A small field robot has a welded frame, and this is the long member along the top of one side. Measure from the centre of the front post, rearward. The steel posts, 30 mm wide, stand under it at 0 and 559 mm and end 30 mm below the plate that lies on top. That plate carries a turning deck and has 6.6 mm holes at 296 and 606 mm; its bolts can be reached only from above. Cross members meet the inner side at 0, 701, 881 and 982 mm, and a diagonal strut meets the underside from 778 to 814 mm. The body's front frame is at −22 mm and its rear panel lies at 997 mm. One plate bolt can press down with 610 N, and the caster pushes up with 450 N at 791 mm. Four are needed a year.

The rail has to be welded on two sides and bolted from above, so I use square tube: every neighbour meets a flat face. Mild steel 30 × 30 × 1.5 mm fills the height between posts and plate and welds easily to them.

The worst bending between the posts is 610 N at 296 mm of a 559 mm span, 85 N m. With the bolt hole taken out of the top wall that gives about 73 MPa, far below the 235 MPa yield.

The tube is sawn to 1,012 mm, from the front post's front face to the rear panel. A 1.5 mm wall is too thin for an M6 thread and nobody can hold a nut inside, so the two bolt places get 9 mm holes for blind rivet nuts. They go through the upper wall only, with a small chamfer at the mouth.

CAD program (FreeCAD, mm):

```python
"""Top rail. It runs rearward along z from its front end, 15 mm ahead of the front post's centre; +x is up."""

import FreeCAD as App
import Part
from FreeCAD import Vector

EDGE = 0.5                                      # lead-in chamfer
RIVET_NUT_D = {5: 7, 6: 9}
SHEET = 2
TUB_HALF = 207
TUBE, TUBE_WALL, TUBE_R = 30, 1.5, 3
SHIM_T = 2
FRAME_HALF, FRAME_FRONT, FRAME_END = TUB_HALF - SHEET - SHIM_T, -501, 511
RAIL_Y = FRAME_HALF - TUBE / 2
TOP_PLATE_BOLTS = [(x, s * RAIL_Y) for x in (-190, 120) for s in (1, -1)]


def oblong(x0, x1, y0, y1, radius, length):
    """A bar along z, from 0, its long edges rounded."""
    bar = Part.makeBox(x1 - x0, y1 - y0, length, Vector(x0, y0, 0))
    return bar.makeFillet(radius, [e for e in bar.Edges if e.BoundBox.ZLength > length / 2])


def holes(points, d, depth, normal):
    """Round holes that go into a plane, against its normal."""
    return [Part.makeCylinder(d / 2, depth, p, -normal) for p in points]


def lead_in(points, d, normal):
    """Chamfers the mouths of holes."""
    return [Part.makeCone(d / 2, d / 2 + EDGE, EDGE, p - normal * EDGE, normal) for p in points]


def frame_tube(length):
    """Square tube along z, from 0."""
    h = TUBE / 2
    outside = oblong(-h, h, -h, h, TUBE_R, length)
    inside = oblong(TUBE_WALL - h, h - TUBE_WALL, TUBE_WALL - h, h - TUBE_WALL, TUBE_R - TUBE_WALL, length)
    return outside.cut(inside)


RAIL_L, RAIL_BOLT_AT = FRAME_END - FRAME_FRONT, [x - FRAME_FRONT for x, y in TOP_PLATE_BOLTS if y > 0]


def rivet_nut_holes(tube, heights, d=5):
    points = [Vector(TUBE / 2, 0, z) for z in heights]
    normal = Vector(1, 0, 0)
    for tool in holes(points, RIVET_NUT_D[d], 2 * TUBE_WALL, normal) + lead_in(points, RIVET_NUT_D[d], normal):
        tube = tube.cut(tool)
    return tube


rail = frame_tube(RAIL_L)
rail = rivet_nut_holes(rail, RAIL_BOLT_AT, 6)

result = rail.removeSplitter()
Part.show(result)
```
